A folding tripod has a vertical centre tube, 120 mm outside with a 2.5 mm wall. A collar slides on it, 120.4 mm in the bore and 129 mm outside, and three links join that collar to the legs. With the legs spread, the links pull the collar down with about 240 N in all.

Design the part that closes the tube's lower end and stops the collar there. Take the tube's end face as datum; the collar must come to rest level with it. Nothing limits the room below. The tripod stands in rain and mud from -30 to +55 °C, and the part never has to come off. We build 25 tripods a year.

The part is a stop first and a lid second. A rim 130 mm across and 5 mm thick sits against the tube's end, so its upper face is level with the datum and catches the collar all round.

The collar tries to push the plug out of the tube. A spigot of 114.7 mm, 15 mm long, is therefore bonded into the 115 mm bore. Its glued area is about π × 114.7 × 15 = 5,400 mm², so 240 N gives only 0.04 MPa of shear. No screws are needed, and none stand in the collar's way.

It is turned from a slice of 6061-T6 bar. Hollowing it from the tube side leaves a 3 mm spigot wall and a 2.5 mm floor, which keeps mud out at little weight.

A closed floor would also keep water in. The tube is open at its top whenever the tripod stands in the rain without its load, and a bonded plug can't be taken off to empty it; in frost the ice could break the bond or split the tube. An 8 mm hole through the middle of the floor therefore drains it, and is small enough to keep nearly all mud out.

CAD program (build123d, mm):

```python
"""Centre tube plug. The links of the standing legs pull the collar down onto its rim."""

import math
from build123d import *

LEAD_IN = 0.5  # chamfer on turned outer corners
GLUE_GAP = 0.3
POST_D = 120
POST_WALL = 2.5
PLUG_RIM = 5
SKIN = 2.5
DRAIN_D = 8  # lets out the rain that enters the tube from above


def outline(*corners):
    """A face through corners (u, v) or (u, v, radius)."""
    points, edges, ends = [Vector(c[0], c[1]) for c in corners], [], []
    for k, point in enumerate(points):
        a, b = (points[k - 1] - point).normalized(), (points[(k + 1) % len(points)] - point).normalized()
        radius, half = corners[k][2] if len(corners[k]) > 2 else 0, math.acos(a.dot(b)) / 2
        ends.append((point + a * radius / math.tan(half), point + b * radius / math.tan(half)))
        if radius:
            edges.append(Edge.make_three_point_arc(ends[k][0], point + (a + b).normalized() * radius * (1 / math.sin(half) - 1), ends[k][1]))
    edges += [Edge.make_line(ends[k - 1][1], ends[k][0]) for k in range(len(ends)) if (ends[k - 1][1] - ends[k][0]).length > 1e-6]
    face = Face(Wire(edges))
    return face if face.normal_at().Z > 0 else -face


def broken(section):
    """A turned section (r, z) with a lead-in on each square outer corner."""
    points = [Vector(*p) for p in section]
    sense = sum(a.cross(b).Z for a, b in zip(points, points[1:] + points[:1]))
    out = []
    for before, at, after in zip(points[-1:] + points, points, points[1:] + points[:1]):
        a, b = before - at, after - at
        square = abs(a.normalized().dot(b.normalized())) < 1e-6 and b.cross(a).Z * sense > 0
        if square and at.X > 0 and min(a.length, b.length) > 3.2 * LEAD_IN:
            out += [at + a.normalized() * LEAD_IN, at + b.normalized() * LEAD_IN]
        else:
            out.append(at)
    return [(round(p.X, 4), round(p.Y, 4)) for p in out]


def turned(section):
    """The sketch that is revolved about z."""
    return Plane.XZ * outline(*broken(section))


POST_BORE = POST_D - 2 * POST_WALL - GLUE_GAP
PLUG_R = POST_BORE / 2
POST_PLUG = [(DRAIN_D / 2, -PLUG_RIM), (POST_D / 2 + 5, -PLUG_RIM), (POST_D / 2 + 5, 0), (PLUG_R, 0), (PLUG_R, 15), (PLUG_R - 3, 15), (PLUG_R - 3, SKIN - PLUG_RIM), (DRAIN_D / 2, SKIN - PLUG_RIM)]
section = POST_PLUG

with BuildPart() as piece:
    revolve(turned(section), Axis.Z)

result = piece.part
```
